Two nested compression springs sit in a steel can, and a rod pulls on them through its lower end. We need the lid for that end. Datum is the can's rim: 254 mm outside, 222 mm inside, with twelve M8 threads, 20 mm deep, on a 236 mm circle.

Inward from the rim:
- the outer spring, 216 mm outside with 20 mm wire, ends at 7 mm;
- the inner spring, 155 mm outside with 15 mm wire, ends at 15 mm;
- a guide for the rod has a shank 68.08 mm in diameter and 45 mm long, and its shoulder must rest at 27 mm.

Both springs must stay centred. They push with 3.1 kN when the can is closed and 14.7 kN at full stretch, many times an hour. Two per machine, 120 a year.

All the neighbours are round and share one axis, so the lid is a turned disc with steps, in S355. One bore and four outside diameters do everything.

- The flange is 254 mm wide and 18 mm thick, level with the can's outside. Twelve 9 mm holes take M8 screws, which carry 14.7/12 = 1.2 kN each.
- A 221.9 mm register enters the mouth by 7 mm and centres the lid. Its face is the outer spring's seat.
- A 173 mm step stands inside the outer spring, whose bore is 176 mm. Its face, 8 mm higher, seats the inner spring.
- A 122 mm hub stands inside the inner spring, bore 125 mm, and ends 27 mm above the rim.

The hub makes the lid 45 mm thick in the middle. The 68 mm bore therefore holds the guide's shank over its whole length, with 0.08 mm of interference.

A plain lid wouldn't warn of the springs behind it. In the closed can they are still 70 mm shorter than free, and the threads are only 20 mm deep: whoever undoes the screws by hand has the lid fly off with at least 3.1 x 50/70 = 2.2 kN behind it. The outer face therefore has an engraved warning in 8 mm letters, "SPRINGS UNDER LOAD" on one side of the bore and "OPEN ONLY IN A PRESS" on the other. It lies inside the ring of screw heads, and is 0.5 mm deep, so that paint doesn't fill it. The can is closed in a press too.

The part in build123d (millimetres):

```python
"""Can cap. z = 0 is the flange's outer face, and z points into the can, whose rim lies at z = 18."""

import math
from collections import namedtuple
from build123d import *

FRONT, LEFT, UP = Vector(1, 0, 0), Vector(0, 1, 0), Vector(0, 0, 1)
CUT = Mode.SUBTRACT
Holes = namedtuple("Holes", "kind d depth way points through", defaults=(False,))


def ring(radius, count, level=0, axis="z", first=0, centre=(0, 0)):
    """Points on a bolt circle about an axis."""
    turns = [math.radians(first + 360 * k / count) for k in range(count)]
    flat = [(centre[0] + radius * math.cos(a), centre[1] + radius * math.sin(a)) for a in turns]
    return [{"x": (level, u, v), "y": (u, level, v), "z": (u, v, level)}[axis] for u, v in flat]


def stepped(start, outside, inside=((0, None),), edge=0.6):
    """Half section (radius, z) of a round piece from its (diameter, up to z) steps, with every outer corner chamfered."""
    def side(steps):
        ends = [start] + [outside[-1][1] if z is None else z for _, z in steps]
        return [(d / 2, z) for k, (d, _) in enumerate(steps) for z in ends[k:k + 2]]
    corners, section = side(outside) + side(inside)[::-1], []
    for a, b, c in zip(corners[-1:] + corners, corners, corners[1:] + corners[:1]):
        outer = (b[0] - a[0]) * (c[1] - b[1]) - (b[1] - a[1]) * (c[0] - b[0]) > 0
        if outer and b[0] > 0 and min(math.dist(a, b), math.dist(b, c)) > 1.5 * edge > 0:
            section += [tuple(q + (p - q) * edge / math.dist(n, b) for p, q in zip(n, b)) for n in (a, c)]
        else:
            section.append(b)
    return section


def bored(d):
    return [(d, None)]


PITCH = {3: 0.5, 4: 0.7, 5: 0.8, 6: 1, 8: 1.25, 10: 1.5, 12: 1.75, 16: 2, 20: 2.5, 24: 3}
CLEAR = {3: 3.4, 4: 4.5, 5: 5.5, 6: 6.6, 8: 9, 10: 11, 12: 13.5, 16: 17.5, 20: 22}  # ISO 273
CAN_D = 254
CAN_CAP_T = 18
CAN_MOUTH = 222
CAN_SCREWS = ring(118, 12)
SPRING_STEP, SPRING_PILOTS, CAP_HUB, GUIDE_SEAT = 8, (173, 122), 45, 68  # the two pilots centre the springs
CAN_CAP = stepped(0, [(CAN_D, CAN_CAP_T), (CAN_MOUTH - 0.1, 25), (SPRING_PILOTS[0], 25 + SPRING_STEP), (SPRING_PILOTS[1], CAP_HUB)], bored(GUIDE_SEAT), 1)
CAN_CAP_HOLES = [Holes("drill", CLEAR[8], CAN_CAP_T, UP, CAN_SCREWS, True)]
WARNING = [("SPRINGS UNDER LOAD", 60), ("OPEN ONLY IN A PRESS", -60)]  # each line, and its distance from the axis
LETTER_H, LETTER_DEPTH = 8, 0.5


def aim(at=(0, 0, 0), way=UP, across=None):
    """A place whose z points the given way."""
    return Plane(at, across or (LEFT if abs(way.X) > 0.9 else FRONT), way).location


def outline(corners):
    """A face from its corners (u, v) or (u, v, radius)."""
    points, arcs = [Vector(*p[:2]) for p in corners], []
    for a, b, c, corner in zip(points[-1:] + points, points, points[1:] + points[:1], corners):
        r = corner[2] if len(corner) > 2 else 0
        back, on = (a - b).normalized(), (c - b).normalized()
        half = math.radians(back.get_angle(on)) / 2
        arcs.append([b + back * (r / math.tan(half)), b + (back + on).normalized() * (r / math.sin(half) - r), b + on * (r / math.tan(half))] if r else [b])
    edges = []
    for arc, following in zip(arcs, arcs[1:] + arcs[:1]):
        edges += [Edge.make_three_point_arc(*arc)] if len(arc) > 1 else []
        edges += [Edge.make_line(arc[-1], following[0])] if (arc[-1] - following[0]).length > 1e-6 else []
    return Face(Wire(edges))


def turn(section, place=Location(), mode=Mode.ADD):
    """Revolves a half section (radius, z) about the z of a place."""
    revolve(place * (Plane.XZ * outline(section)), Axis.Z.located(place), mode=mode)


def drilled_depth(holes):
    """Depth of the full drill diameter: a blind thread has chip room under it."""
    return holes.depth + (0 if holes.through or holes.kind != "tap" else 3 * PITCH[holes.d])


def drill_size(holes):
    return {"tap": round(holes.d - PITCH.get(holes.d, 0) + 0.01, 1), "ream": holes.d - 0.3}.get(holes.kind, holes.d)


def drill(table):
    """Cuts a table of holes."""
    tools = []
    for holes in table:
        r, core, bottom = holes.d / 2, drill_size(holes) / 2, drilled_depth(holes)
        section = [(0, 0), (r, 0), (r, holes.depth)]
        if holes.through or holes.kind == "seat":
            section += [(0, holes.depth)]
        else:
            section += [(core, holes.depth)] * (core < r) + [(core, bottom)] * (bottom > holes.depth) + [(0, bottom + core / math.tan(math.radians(59)))]
        tool = Solid.revolve(Plane.XZ * outline(section), 360, Axis.Z)
        tools += [aim(p, holes.way) * tool for p in holes.points]
    add(tools, mode=CUT)


section = CAN_CAP
holes = CAN_CAP_HOLES

with BuildPart() as piece:
    turn(section)
    if holes:
        drill(holes)
    with BuildSketch(Plane((0, 0, 0), FRONT, -UP)):  # the outer face, as it is read from outside
        for words, y in WARNING:
            with Locations((0, y)):
                Text(words, LETTER_H / 0.72)  # a capital's height is 0.72 of the font's size
    extrude(amount=-LETTER_DEPTH, mode=CUT)

result = piece.part
```
